- Frame and sealed housing of a 3.5-inch disk drive; 1,000,000 a year, 750 g for the whole drive.
- Datum: x from the centre line, y from the plug end, z from the cover side.
- Host: 101.6 ± 0.25 wide, at most 147 long and 26.1 high. 6-32 holes in the bottom at x ±47.625, y 41.28 and 85.73; in the sides 6.35 above the bottom, y 28.5, 70.1 and 130.1.
- Motor: 9.97 spigot at y 101.3, seat z 19.3, four leads on a 9 mm radius. Disks: 70 across, z 4.4 to 17.0.
- Actuator pivot: 4 mm pilot and M3 stud at y 59, seat z 15.8, parallel to the motor.
- Magnet yokes: seats z 6.1 and 18.3. Ramp: z 9. Flex bracket: z 15.3, beside a 4 × 12 connector window.
- Cover: z 2.8, six M2.5 screws, 2.2 mm gasket squeezed 10 to 30%.
- Circuit board: z 22.5, seven M2.5 screws. Its plug reaches in to z 19.8.
- Crash stops: two posts with 2.94 spigots, which pass through the lower yoke and 1.7 mm into the base.
- Air: a breather capsule hangs from the cover to z 19.0; a filter 33 wide covers a gap of 25.4 to 26.2 mm in the air channel's wall.
- Airtight and clean inside. Stick-on seals, 8 mm across, shut the holes of the pivot's stud and the lower yoke's two screws, which come through the back at z 22.

Many seats at many levels, a million times a year, ask for a casting that is cut only where something bears or passes through. I die cast it in A380 aluminium, coat it, then machine the seats, which carry 0.3 mm of stock. The die parts at z 15, and the outer walls draft 1° both ways from there.

The floor is 2.5 mm thick, from z 19.5 to 22. The bottom mounting holes are drilled 7.5 mm deep, to z 18.3, and would break through it at y 41.28. A raised shelf at z 15.3 along both sides leaves 3 mm of metal over them.

The gasket's deck at z 4.4 stays as cast. The cover lands on machined pads at z 2.8, so the gap is 1.6 mm and the bead is squeezed 0.6 mm, or 27%. Cores from the far end and one side hollow out thick places in the walls.

The model, in build123d:

```python
"""Base."""

from functools import cache
from math import cos, radians, sin, tan
from build123d import *

WIDTH, LENGTH, HEIGHT = 101.6, 146.2, 25.8
UNC = (3.5, 0.794)
M25 = (2.5, 0.45)
M3 = (3, 0.5)
BOTTOM_HOLES = [(s * 47.625, y) for y in (41.28, 85.73) for s in (-1, 1)]
SIDE_HOLES_Y, SIDE_HOLES_Z = (28.5, 70.1, 130.1), HEIGHT - 6.35
COVER_SEAT, DECK, PARTING, SHELF, FLOOR, BACK, BOSS_TOP = 2.8, 4.4, 15.0, 15.3, 19.5, 22.0, 25.3
PIVOT_SEAT = 15.8
BEARING_SEAT = 19.3
RECESS_FLOOR = 24.1
PLUG_STEP = 19.3
STOCK, DRAFT = 0.3, 2.5
SPINDLE, PIVOT = (0, 101.3), (0, 59)
RAIL_X, HOLE_BOSS_R, RAIL_END = 48.7, 3.3, 137.5
RAIL_SCALLOPS = [(45.3, 23), (45.3, 75), (-45.3, 20), (-45.3, 75)]
BOSS_R, BOSS_FLAT_Y, WELL_R, SHROUD_R = 26.5, 77.3, 36.1, 38.4
MOTOR_RECESS = [(6.6, 70, 0), (6.6, 89, 3), (13.2, 95.5, 8), (13.2, 104.7, 4.5), (5.6, 104.7, 0.6), (5.6, 116.9, 5.5)]
CORNER_POCKET, CORNER_POCKET_FLOOR = (-43, -17, 114.7, 142.7), 10.5
SIDE_POCKET = [(-47.8, 111, 0.9), (-47.8, 90, 0.9), (-43.2, 90, 0.9), (-37.9, 111, 2)]
PLUG_POCKET = [(-48.2, -5), (48.2, -5), (48.2, 5.6), (44, 5.6), (42, 7), (39.6, 7.7), (-0.4, 7.7), (-2.6, 5.6), (-48.2, 5.6)]
NOTCH_W, DATUM_PAD, DATUM_Z = 25.5, (0, 140.4), 23.0
BAY = [(47.5, 5.3, 22), (47.5, 62, 30), (35.6, 107.3, 0)]
WALL_X, WALL_Y, WALL_R, WALL_T, WALL_END = 41.9, 12.6, 18, 2.6, 64
FILTER_GAP = 28
COOLING_SLOT = (50, 58)
AIR_GUIDE = [(-37, 43.5), (-29.5, 56)]
BREATHER = [(19, 138.5), (19, 134.2), (27.5, 128.1), (33.5, 120.3), (37, 112), (46.5, 112), (46.5, 118), (40.5, 128), (33.5, 138.5)]
SQUARE_POCKET, DATE_GRID = [(39.8, 97.5), (46.8, 97.5), (46.8, 109.8), (37.2, 109.8)], (-34.5, 129)
END_CORES = [(38.5, 45.2, 6.5, 19.5, 11.5), (23, 36, 6.5, 19.5, 4.5), (-16, 17, 6.3, 12.7, 5.5)]
SIDE_CORES = [(89.5, 95, 6.5, 19.5, 7), (73, 83, 6.5, 13.5, 5)]
CORNER_CORE = [(34, 2), (45.5, 2), (45.5, 6.2), (38.5, 6.2)]  # under the plug
CORNER_POSTS = [(s * 48, y) for y in (2.8, LENGTH - 2.8) for s in (-1, 1)]
CORNER_SCREWS = [(s * 47.6, y) for y in (9.5, 137.7) for s in (-1, 1)]
MIDDLE_SCREWS, LONG_PAD_END = BOTTOM_HOLES[2:], (40.5, 141.2)
DISKS = 4
DISK_PITCH = 3.8
FIRST_DISK = 5.0
MOTOR_BORE = 10
LEAD_HOLE = 2.5
LEADS = [(9 * sin(radians(a)), -9 * cos(radians(a))) for a in (-78, -39, 39, 78)]
PARKED, SWING = -31, 34
ARM_Z = [FIRST_DISK + (k - 0.5) * DISK_PITCH for k in range(DISKS + 1)]
MIDDLE = (ARM_Z[0] + ARM_Z[-1]) / 2
PILOT = (4, 1.2)
FORK_W = 10.75
COIL_T = 2.4
YOKE_T = 3
MAGNET_T = 3
AIR_GAP = 0.4
YOKE_GAP = COIL_T + 2 * (AIR_GAP + MAGNET_T)
YOKE_SEATS = (MIDDLE - YOKE_GAP / 2, MIDDLE + YOKE_GAP / 2 + YOKE_T)
STOP_D = 6.4
YOKE_SCREWS, BOTTOM_YOKE_SCREWS, YOKE_DIMPLES = [(32.5, 68), (-6, 33)], [(26.2, 61.9), (10.5, 29.5)], [(22, 55.5), (10, 38.5), (27, 32.5)]
RAMP_SCREW = (40, 7)
RAMP_SEAT = 9
RAMP_LUG_Y = (1, 11.2)
RAMP_KEY_Y = (10.4, 12.4)
RAMP_KEYWAY = (2.5, 1.2)
BRACKET_SCREWS = [(-21, 26.5), (-19, 49.5)]
FEEDTHROUGH = (-20, 38)
FEED_WINDOW = (4, 12)
BOARD_Z = 22.5
BOARD_SCREWS = [(-39, 94.5), (45.3, 75), (-10, 47), (45.2, 23), (-34.3, 27.7)]
PLUG_SCREWS = [(-42.7, 9.8), (42.7, 9.8)]


def about_pivot(point, angle):
    """Where a point of the actuator lies when that stands at this angle."""
    return tuple(Vector(PIVOT) + Vector(point).rotate(Axis.Z, angle))[:2]


STOPS = [about_pivot((27.5, FORK_W + STOP_D / 2), PARKED), about_pivot((31, -FORK_W - STOP_D / 2), PARKED - SWING)]
RAMP_POST, RAMP_HEEL = (about_pivot((RAMP_SCREW[0], y), PARKED + 180) for y in (RAMP_SCREW[1], RAMP_LUG_Y[1]))
KEYWAY = [about_pivot((RAMP_SCREW[0], y), PARKED + 180) for y in (RAMP_KEY_Y[0] - 0.1, RAMP_KEY_Y[1] + 1.5)]
SEATS = [(CORNER_POSTS, 0, 4.4, DECK), (CORNER_SCREWS, COVER_SEAT, 5.2, DECK), (YOKE_SCREWS, YOKE_SEATS[0], 5.4, FLOOR), (BRACKET_SCREWS, SHELF, 5.5, FLOOR),
         ([*STOPS, *BOTTOM_YOKE_SCREWS, YOKE_DIMPLES[2]], YOKE_SEATS[1], 5.5, FLOOR), ([PIVOT], PIVOT_SEAT, 7.4, FLOOR), ([SPINDLE], BEARING_SEAT, 24, FLOOR)]
TAPPED = [(CORNER_SCREWS, COVER_SEAT, 1, M25, 5.5, BACK - COVER_SEAT + 0.5), (MIDDLE_SCREWS, COVER_SEAT, 1, M25, 5.5, 6.5), (YOKE_SCREWS, YOKE_SEATS[0], 1, M25, 6, 7),
          ([RAMP_POST], RAMP_SEAT, 1, M25, 6, 7), (BRACKET_SCREWS, SHELF, 1, M25, 4.3, 5.1), ([PIVOT], PIVOT_SEAT, 1, M3, 7.4, 8.2), (BOTTOM_YOKE_SCREWS, YOKE_SEATS[1], 1, M25, 4.8, 5.6),
          (BOARD_SCREWS + PLUG_SCREWS, BOARD_Z, -1, M25, 4.8, 5.6), (BOTTOM_HOLES, HEIGHT, -1, UNC, 6, 7.5)]
SIDE_TAP, SIDE_DRILL, DOWEL_HOLE, DOWEL_DEPTH = 4, 5.3, 3, 2


def mirrored(half):
    """A whole outline from its +x half."""
    return [*half, *[(-p[0], *p[1:]) for p in reversed(half)]]


def outline(points, radius=0):
    """A polygon with round corners; a third number is that corner's own radius."""
    with BuildSketch() as plan:
        Polygon(*[p[:2] for p in points], align=None)
        for x, y, *own in points:
            if r := (own or [radius])[0]:
                fillet(plan.vertices().sort_by_distance((x, y, 0))[0], r)
    return plan.sketch


def oblong(x0, x1, y0, y1, radius=0):
    return outline([(x0, y0), (x1, y0), (x1, y1), (x0, y1)], radius)


def prism(plan, z0, z1, taper=0, edge=0):
    """The plan drawn from z0 to z1, narrowing by the taper, its far edge rounded."""
    way = 1 if z1 > z0 else -1
    with BuildPart() as part:
        extrude(plan, abs(z1 - z0), dir=(0, 0, way))
        if taper:
            draft(part.faces().filter_by(Plane.XY, reverse=True), Plane((0, 0, 0), z_dir=(0, 0, way)), taper)
        if edge:
            fillet(part.edges().group_by(Axis.Z)[-1 if way > 0 else 0], edge)
    return Pos(0, 0, z0) * part.part


def disc(diameter, at=(0, 0)):
    with BuildSketch() as plan, Locations(at):
        Circle(diameter / 2)
    return plan.sketch


def rod(diameter, z0, z1, at=(0, 0), taper=0, edge=0):
    return prism(disc(diameter, at), z0, z1, taper, edge)


def turned(profile):
    """A profile of (radius, z) turned about z."""
    with BuildPart() as part:
        with BuildSketch(Plane.XZ):
            Polygon(*profile, align=None)
        revolve(axis=Axis.Z)
    return part.part


def outside_shroud(plan, radius):
    """What lies of a plan outside the wall round the disks."""
    with BuildSketch() as rest:
        add(plan)
        add(disc(2 * SHROUD_R, SPINDLE), mode=Mode.SUBTRACT)
        fillet(rest.vertices(), radius)
    return rest.sketch


def rib(line, width):
    """The plan of a wall with round ends along a line, whose corners have the channel wall's radius."""
    with BuildSketch() as plan:
        with BuildLine():
            FilletPolyline(*line, radius=WALL_R) if len(line) > 2 else Line(*line)
            offset(amount=width / 2)
        make_face()
    return plan.sketch


def back_of_base():
    """What the die takes out between the rails."""
    top = HEIGHT + STOCK
    with BuildSketch() as pan:
        add(oblong(-RAIL_X, RAIL_X, -5, LENGTH + 5))
        with Locations(RAIL_SCALLOPS):
            Circle(4.2)
        with Locations(CORNER_SCREWS):
            Circle(1.9)
        with Locations(BOTTOM_HOLES):
            Circle(HOLE_BOSS_R, mode=Mode.SUBTRACT)
        fillet(pan.vertices(), 1.5)
    with BuildPart() as part:
        add(prism(pan.sketch, top, BACK, 3))
        add(prism(outside_shroud(oblong(*CORNER_POCKET), 1.6), BACK, CORNER_POCKET_FLOOR, DRAFT, 0.8))
        add(prism(outline(SIDE_POCKET), BACK, 8, 2))
        add(prism(outside_shroud(oblong(-NOTCH_W / 2, NOTCH_W / 2, 130, LENGTH + 5), 2), BACK, PARTING, 4, 0.8))
        for side in (-1, 1):  # the far side holes end in these
            add(prism(Pos(side * 46.4, SIDE_HOLES_Y[2]) * oblong(-2, 2, -2.6, 2.6, 1), BACK, 16.5, 4))
            add(prism(outline([(side * x, y) for x, y in CORNER_CORE], 1), BACK, 6.5, 2))
        add(prism(outline(PLUG_POCKET, 0.8), BACK, PLUG_STEP, 5))
        add(prism(oblong(-WIDTH, -RAIL_X + 1, RAIL_END, LENGTH + 5), top, HEIGHT - 0.8, 20))
    return part.part


def motor_boss():
    with BuildSketch() as plan:
        add(disc(2 * BOSS_R, SPINDLE))
        add(oblong(-BOSS_R, BOSS_R, 70, BOSS_FLAT_Y), mode=Mode.SUBTRACT)
        fillet(plan.vertices(), 8)
    with BuildPart() as part:
        add(prism(plan.sketch, BACK, BOSS_TOP, 18, 0.8))
        add(prism(outline(mirrored(MOTOR_RECESS)), BOSS_TOP, RECESS_FLOOR, 10), mode=Mode.SUBTRACT)
        with BuildSketch(Plane.YZ):  # slope toward the board
            Polygon((BOSS_FLAT_Y, BOARD_Z), (82, RECESS_FLOOR), (BOSS_FLAT_Y, RECESS_FLOOR), align=None)
        extrude(amount=6.2, both=True, mode=Mode.SUBTRACT)
    return part.part


def inside_of_base():
    """What the die takes out under the cover."""
    with BuildSketch() as bay:
        add(outline(mirrored(BAY)))
        add(disc(2 * WELL_R, SPINDLE))
    walls = [[(-FILTER_GAP / 2, WALL_Y), (-WALL_X, WALL_Y), (-WALL_X, WALL_END)], [(FILTER_GAP / 2, WALL_Y), (WALL_X, WALL_Y), (WALL_X, COOLING_SLOT[0])],
             [(WALL_X, COOLING_SLOT[1]), (WALL_X, WALL_END)]]
    shelf = [(WIDTH / 2, 0), (WIDTH / 2, 80), (WALL_X - 1.6, 80, 1.5), (WALL_X - 1.6, WALL_Y + 3.2, WALL_R - 1.6)]  # the channel's floor, over the mounting holes
    with BuildPart() as part:
        add(prism(bay.sketch, DECK, FLOOR, 1.5, 0.8))
        add(prism(outline(mirrored(shelf)), FLOOR, SHELF, DRAFT), mode=Mode.SUBTRACT)
        add([prism(rib(line, WALL_T), SHELF, DECK, 2) for line in walls], mode=Mode.SUBTRACT)
        add(prism(rib(AIR_GUIDE, WALL_T), FLOOR, 6, 2), mode=Mode.SUBTRACT)
        for at in BOARD_SCREWS[::2]:  # keep the board's screws blind
            add(rod(5.8, FLOOR, SHELF - 0.2, at, 3), mode=Mode.SUBTRACT)
        add(prism(outline(BREATHER, 1.6), DECK, FLOOR, 2, 0.8))
        add(prism(outline(SQUARE_POCKET, 2), DECK, FLOOR, 2, 0.8))
    return part.part


def side_cores(reach=1):
    """What the two slides take out, from so far outside the walls."""
    end, side = Plane((0, LENGTH, 0), (1, 0, 0), (0, -1, 0)), Plane((WIDTH / 2, 0, 0), (0, 1, 0), (1, 0, 0))
    return [[face * (prism(oblong(*box, 1.5), 0, way * depth, 3, 0.6) + prism(oblong(*box, 1.5), 0, -way * reach)) for *box, depth in cores]
            for face, way, cores in ((end, 1, END_CORES), (side, -1, SIDE_CORES))]


@cache
def base_casting():
    """The base as cast, with stock on rails and seats."""
    plan = oblong(-WIDTH / 2, WIDTH / 2, 0, LENGTH, 1.2)
    with BuildPart() as part:
        add(prism(plan, PARTING, HEIGHT + STOCK, 1))
        add(prism(plan, PARTING, DECK, 1))
        add(back_of_base(), mode=Mode.SUBTRACT)
        add(motor_boss())
        back = part.faces().filter_by_position(Axis.Z, BACK - 0.01, BACK + 0.01).sort_by(SortBy.AREA)[-1]
        boss, corner_pocket, side_pocket = back.inner_wires().sort_by(SortBy.LENGTH, reverse=True)[:3]
        far_end = back.outer_wire().edges().filter_by_position(Axis.Y, RAIL_END, LENGTH).filter_by_position(Axis.X, -45, 45)
        fillet([*corner_pocket.edges(), *far_end], 1.2)
        fillet([*boss.edges(), *side_pocket.edges()], 0.6)
        add(inside_of_base(), mode=Mode.SUBTRACT)
        add([core for cores in side_cores() for core in cores], mode=Mode.SUBTRACT)
        add(rod(5.4, PARTING, DATUM_Z + STOCK, DATUM_PAD, 3))
        for at in BOARD_SCREWS + PLUG_SCREWS:
            add(rod(5.2, BACK, BOARD_Z + STOCK, at, 10))
        for places, level, diameter, root in SEATS:
            for at in places:
                add(rod(diameter + 2 * (root - level) * tan(radians(2)), root, level - STOCK, at, 2))
        add(prism(rib([CORNER_SCREWS[3], LONG_PAD_END], 5.4), DECK, COVER_SEAT - STOCK, 5))
        add(prism(rib([RAMP_POST, RAMP_HEEL], 5.6), FLOOR, RAMP_SEAT - STOCK, 2))
        for x, y in MIDDLE_SCREWS:
            side = x / abs(x)
            add(prism(outline([(side * 50.4, y - 9.5), (side * 50.4, y + 9.5), (side * 44.3, y, 2.5)][::int(side)], 0.4), DECK, COVER_SEAT - STOCK, 5))
            for y0, y1 in ((13, 18), (128, 134)):  # gripper notches
                add(prism(Pos(side * 52, 0) * oblong(-3.4, 3.4, y0, y1, 1), DECK, 13, 2), mode=Mode.SUBTRACT)
            add(rod(4, DECK, 7, (side * 20.5, LENGTH + 0.3), 5), mode=Mode.SUBTRACT)
        with Locations(Location((*DATE_GRID, DECK), 48)), GridLocations(2.4, 2.4, 7, 3):
            add(prism(oblong(-0.9, 0.9, -0.9, 0.9), 0, 0.25, 20), mode=Mode.SUBTRACT)
    return part.part


def tapped_hole(thread, depth, drilled):
    major, core = thread[0] / 2, (thread[0] - thread[1]) / 2
    return turned([(0, -0.2), (major, -0.2), (major, depth), (core, depth), (core, drilled), (0, drilled)])


with BuildPart() as part:
    add(base_casting())
    add(prism(oblong(-WIDTH, WIDTH, -1, LENGTH + 1), HEIGHT, HEIGHT + 1), mode=Mode.SUBTRACT)
    add(rod(6, DATUM_Z, DATUM_Z + 1, DATUM_PAD), mode=Mode.SUBTRACT)
    add([rod(5.4, BOARD_Z, BOARD_Z + 1, at) for at in BOARD_SCREWS + PLUG_SCREWS], mode=Mode.SUBTRACT)
    add([rod(d + 0.2, level - 1, level, at) for places, level, d, _ in SEATS for at in places], mode=Mode.SUBTRACT)
    add([prism(rib([CORNER_SCREWS[3], LONG_PAD_END], 5.6), COVER_SEAT - 1, COVER_SEAT), *[rod(22, COVER_SEAT - 1, COVER_SEAT, at) for at in MIDDLE_SCREWS]], mode=Mode.SUBTRACT)
    add([prism(rib([RAMP_POST, RAMP_HEEL], 5.6), RAMP_SEAT - 1, RAMP_SEAT), prism(rib(KEYWAY, RAMP_KEYWAY[0]), RAMP_SEAT, RAMP_SEAT + RAMP_KEYWAY[1])], mode=Mode.SUBTRACT)
    add([rod(PILOT[0] - under, PIVOT_SEAT, PIVOT_SEAT + PILOT[1] + deeper, PIVOT) for under, deeper in ((0, 0), (0.2, 0.5))], mode=Mode.SUBTRACT)
    for places, level, way, *hole in TAPPED:
        with Locations([Plane((*at, level), z_dir=(0, 0, way)) for at in places]):
            add(tapped_hole(*hole), mode=Mode.SUBTRACT)
    with Locations([Plane((side * WIDTH / 2, y, SIDE_HOLES_Z), z_dir=(-side, 0, 0)) for side in (-1, 1) for y in SIDE_HOLES_Y]):
        add(tapped_hole(UNC, SIDE_TAP, SIDE_DRILL), mode=Mode.SUBTRACT)
    add([rod(DOWEL_HOLE, YOKE_SEATS[1], YOKE_SEATS[1] + DOWEL_DEPTH, at) for at in STOPS], mode=Mode.SUBTRACT)
    with Locations(SPINDLE):
        add([rod(MOTOR_BORE, BEARING_SEAT, HEIGHT), *[rod(LEAD_HOLE, BEARING_SEAT, HEIGHT, at) for at in LEADS]], mode=Mode.SUBTRACT)
    with BuildSketch(Plane.XY.offset(FLOOR)), Locations(FEEDTHROUGH):
        SlotOverall(FEED_WINDOW[1], FEED_WINDOW[0], 90)
    extrude(amount=BACK - FLOOR, mode=Mode.SUBTRACT)

result = part.part
```
